Two fingers turn this piece to lock the index arm of a sextant to its limb, and a fraction of a turn must free it. It pushes a small shoe upward from below. Measured down from the shoe's underside in the clamped position, the block that carries it has an M4 thread from 0.3 to 5.8 mm, and a housing beside it reaches down 4.8 mm. The shoe needs at least 100 N from no more than 10 N of finger force. As the arm swings, a leg of the instrument passes 15.9 mm from the screw's axis, and 40 mm is free below. Hands may be wet or gloved, with salt about. The yearly need is 200.

Finger force and thread settle the knob. An M4 screw turns torque into thrust at about T/(0.2 x 4 mm), so 100 N from 10 N needs a radius of at least 8 mm. The rim is 20.4 mm across, which gives 127 N and still passes the leg with 5.7 mm to spare.

The whole screw is turned from C360 brass bar in one piece, so the knob can't work loose. The rim sits 21 to 24 mm below the tip, well under the housing, where gloved fingers can get round it. Wet fingers slip on a smooth rim: 100 N on the shoe takes 7.8 N at the rim, and with a wet friction of about 0.2 each of the two fingers must squeeze with 20 N. So the rim's 2 mm wide band has a straight knurl of 0.8 mm pitch, 0.15 mm deep, whose edges catch skin and glove, and the grip doesn't hang on friction alone. The grooves run out in the chamfers on both sides and add nothing to the rim's width. Between rim and thread the knob narrows in a curve to a 6 mm neck, which gives the fingers a hollow to rest in.

The threaded end is 9.5 mm long. With the shoe clamped, its shoulder is still 3.7 mm from the block, so the screw always presses on the shoe and never stops on the block. A chamfer at the tip and a relief at the shoulder finish the thread.

CAD program (FreeCAD, mm):

```python
"""Clamp screw."""

import math

import FreeCAD as App
import Part
from FreeCAD import Vector

PITCH = {1.6: 0.35, 2: 0.4, 2.5: 0.45, 3: 0.5, 4: 0.7, 5: 0.8}
CLAMP_THREAD = 9.5
CLAMP_KNOB = 24
KNURL_COUNT, KNURL_DEPTH = 80, 0.15  # grooves round the rim, 0.8 mm apart


def relief(pitch):
    return max(1.5 * pitch, 1)


def stud(d, shoulder, length, pitch=None):
    """Half section of a thread from its shoulder to its tip: relief, thread, chamfer. A negative length points down."""
    pitch, way = pitch or PITCH[d], length / abs(length)
    root, start, tip = d / 2 - 0.65 * pitch, shoulder + way * relief(pitch), shoulder + length
    return [(root, shoulder), (root, start), (d / 2, start), (d / 2, tip - way * 0.65 * pitch), (root, tip)]


def polyline(points):
    return Part.makePolygon([Vector(x, 0, z) for x, z in points])


def radius_arc(start, end, radius):
    """Arc in the XZ plane that bulges to the left of the way from start to end."""
    a, b = Vector(start[0], 0, start[1]), Vector(end[0], 0, end[1])
    chord = b - a
    sag = radius - math.sqrt(radius**2 - (chord.Length / 2) ** 2)
    middle = (a + b) * 0.5 + Vector(-chord.z, 0, chord.x) * (sag / chord.Length)
    return Part.Arc(a, middle, b).toShape()


rim = (9.5, 3 - CLAMP_KNOB)
neck = (3, 11 - CLAMP_KNOB)
profile = Part.Wire([
    polyline([
        (0, -CLAMP_KNOB),
        (9.7, -CLAMP_KNOB),
        (10.2, 0.5 - CLAMP_KNOB),
        (10.2, 2.5 - CLAMP_KNOB),
        rim,
    ]),
    radius_arc(rim, neck, 9),
    polyline([
        neck,
        (3, -CLAMP_THREAD),
        *stud(4, -CLAMP_THREAD, CLAMP_THREAD),
        (0, 0),
        (0, -CLAMP_KNOB),
    ]),
])
screw = Part.Face(profile).revolve(Vector(0, 0, 0), Vector(0, 0, 1), 360)

# Straight knurl for wet fingers; it runs out in the rim's chamfers
square = Part.makePolygon([
    Vector(10.2 + KNURL_DEPTH, 0, -CLAMP_KNOB),
    Vector(10.2, KNURL_DEPTH, -CLAMP_KNOB),
    Vector(10.2 - KNURL_DEPTH, 0, -CLAMP_KNOB),
    Vector(10.2, -KNURL_DEPTH, -CLAMP_KNOB),
    Vector(10.2 + KNURL_DEPTH, 0, -CLAMP_KNOB),
])
groove = Part.Face(square).extrude(Vector(0, 0, 3))
grooves = [
    groove.rotated(Vector(0, 0, 0), Vector(0, 0, 1), (180 + 360 * i) / KNURL_COUNT)
    for i in range(KNURL_COUNT)
]

result = screw.cut(grooves).removeSplitter()
Part.show(result)
```
